- Sits over the drop hole of a ball feeder. It lets the ball in the pocket pass under it and holds back the one above.
- Datum: the centre of the 80 mm drop hole, on the feeder's floor; x across, y rearward, z up.
- Two posts with tops at z 71 stand at (-105, -5) and (-113.5, 13), each with a 3.5 mm screw and a 12 mm washer.
- Balls in the pockets reach z 68.6 at most, the turning disc's vanes z 64.5.
- Stirring arms sweep across from z 93 upward.
- A ball weighs 0.57 N, and up to 160 lie in the hopper above. One that wedges must be able to push the part aside without damage.
- Rain may fall on it.
- One per machine, 2,400 a year.

There are only about 24 mm between the balls below and the arms above, so a thin wire fits best. I use 2 mm stainless spring wire, which needs no coating against rain.

It is held at one end only. Over the hole's middle, 105 mm from its root, its stiffness is 3 × 190,000 × 0.785 / 105³ = 0.39 N/mm. One ball makes it sag by 1.5 mm, which still clears the largest ball beneath. The weight of two makes it 2.9 mm, more than the gap of 2.4 mm, so under a full hopper the wire rubs on the ball that passes beneath. A trial with a full hopper must show that this ball still passes and the next one stays back. A wedged ball lifts it by up to 20 mm, as far as the arms, with about 8 N, and it springs back.

The foot is a hairpin that lies round both screws, so the wire cannot turn and needs no eye or weld. From there it runs straight for 200 mm, 8 mm in front of the hole's centre and well past its far edge. All bends lie in one plane with the same 3.2 mm radius, so one bending tool makes them.

CAD program (FreeCAD, mm):

```python
"""Separator. Its origin is the axis of the post at (-105, -5), at the wire's mid-height, z 72 from the brief's datum."""

import FreeCAD as App
import Part
from FreeCAD import Vector

SEPARATOR_D = 2
SEPARATOR_L = 200
HAIRPIN_L, HAIRPIN_R, HAIRPIN_TURN = 20, 3.2, 115  # the separator's foot lies round two screws
X = Vector(1, 0, 0)
Z = Vector(0, 0, 1)
HAIRPIN = App.Rotation(Z, HAIRPIN_TURN).multVec(X)
SEPARATOR_PATH = (HAIRPIN_L, (180, HAIRPIN_R), HAIRPIN_L, (180 - HAIRPIN_TURN, HAIRPIN_R), SEPARATOR_L)
SEPARATOR_START = HAIRPIN.cross(Z) * HAIRPIN_R
d = SEPARATOR_D
start = SEPARATOR_START
heading = HAIRPIN
path = SEPARATOR_PATH

legs = []
here, way = start, heading
for step in path:
    if isinstance(step, tuple):
        angle, radius = step
        pivot = here + Z.cross(way) * radius
        middle = pivot + App.Rotation(Z, angle / 2).multVec(here - pivot)
        end = pivot + App.Rotation(Z, angle).multVec(here - pivot)
        legs.append(Part.Arc(here, middle, end).toShape())
        way = App.Rotation(Z, angle).multVec(way)
    else:
        end = here + way * step
        legs.append(Part.LineSegment(here, end).toShape())
    here = end
centre = Part.Wire(legs)

profile = Part.Wire([Part.makeCircle(d / 2, start, heading)])
result = centre.makePipeShell([profile], True, False)
Part.show(result)
```
